The front of a pallet robot rests on a beam that rocks sideways on a pivot. Needed: the piece under that pivot's two bearing blocks, on a 6 mm steel floor plate. 300 a year.

All positions are from the point on the plate below the pivot's middle, x across the robot, y to the rear.

- Block soles lie 12 mm above the plate, at y = ±12 to ±32 and x = ±56. M10 screws at (±45, ±22), 6 mm dowels at (±16, ±22).
- Buffers with M6 studs at (±48, 0).
- Two frame tubes, 30 mm wide, end at y = 38, centred on x = ±35.
- The frame hangs on the pivot, so the blocks pull up on their screws with 4 kN.
- If the load rolls the frame, the 20 mm thick beam lands at x = 68 to 86 on either side, with 5.6 kN.
- Openings in the plate begin 106 mm from the middle.

Two jobs set the outline. The blocks and tubes need a body of 120 x 76 mm; the landing beam needs steel further out, but only in a narrow strip. So two ears, 30 mm wide, reach to x = ±88. They cover the landing places and stay 18 mm short of the openings.

At 12 mm thick, an ear loaded at x = 77 bends about its root at x = 60. That gives 5,600 x 17/(30 x 12²/6) = 132 MPa, without counting the floor plate below. S235 bears it. The inner corners have 5 mm radii, since the stress peaks there.

The plate is laser cut, milled on its faces, welded in, and only then drilled and tapped, so the blocks' pattern stays true.

The model, in build123d:

```python
"""Seat pad."""

from build123d import *

SEAT_GAP = 12
SEAT_T = 20
SEAT_SCREW = 45
SEAT_DOWEL = 16
SEAT_MID = SEAT_GAP + SEAT_T / 2
PAD_L, PAD_W, PAD_T = 120, 76, 12
BUFFER_X = 48
PAD_EARS = (176, 30)
DOWEL = 6
HIGH = (Align.CENTER, Align.CENTER, Align.MAX)
PAD_SCREWS = [(x, y) for x in (-SEAT_SCREW, SEAT_SCREW) for y in (-SEAT_MID, SEAT_MID)]
PAD_DOWELS = [(x, y) for x in (-SEAT_DOWEL, SEAT_DOWEL) for y in (-SEAT_MID, SEAT_MID)]
PAD_BUFFERS = [(-BUFFER_X, 0), (BUFFER_X, 0)]


def drill(d, depth, places, z=0):
    """Holes into the piece being built, down from each place: (x, y) at height z, or a Location."""
    with Locations(*[p if isinstance(p, Location) else Pos(*p, z) for p in places]):
        Cylinder(d / 2, depth, align=HIGH, mode=Mode.SUBTRACT)


nose = PAD_L / 2
buffers = PAD_BUFFERS
studs = ()
ears = PAD_EARS

with BuildPart() as pad:
    with BuildSketch() as outline:
        with Locations((-nose, 0)):
            RectangleRounded(nose + PAD_L / 2, PAD_W, 5, align=(Align.MIN, Align.CENTER))
        if ears:
            RectangleRounded(*ears, 5)
            fillet(outline.vertices().sort_by_distance((0, 0, 0))[:4], 5)
    extrude(amount=PAD_T)
    for d, places in ((10, PAD_SCREWS), (6, buffers), (DOWEL, PAD_DOWELS), *[(8, [p]) for p in studs]):
        drill(d, PAD_T, places, PAD_T)

result = pad.part
```
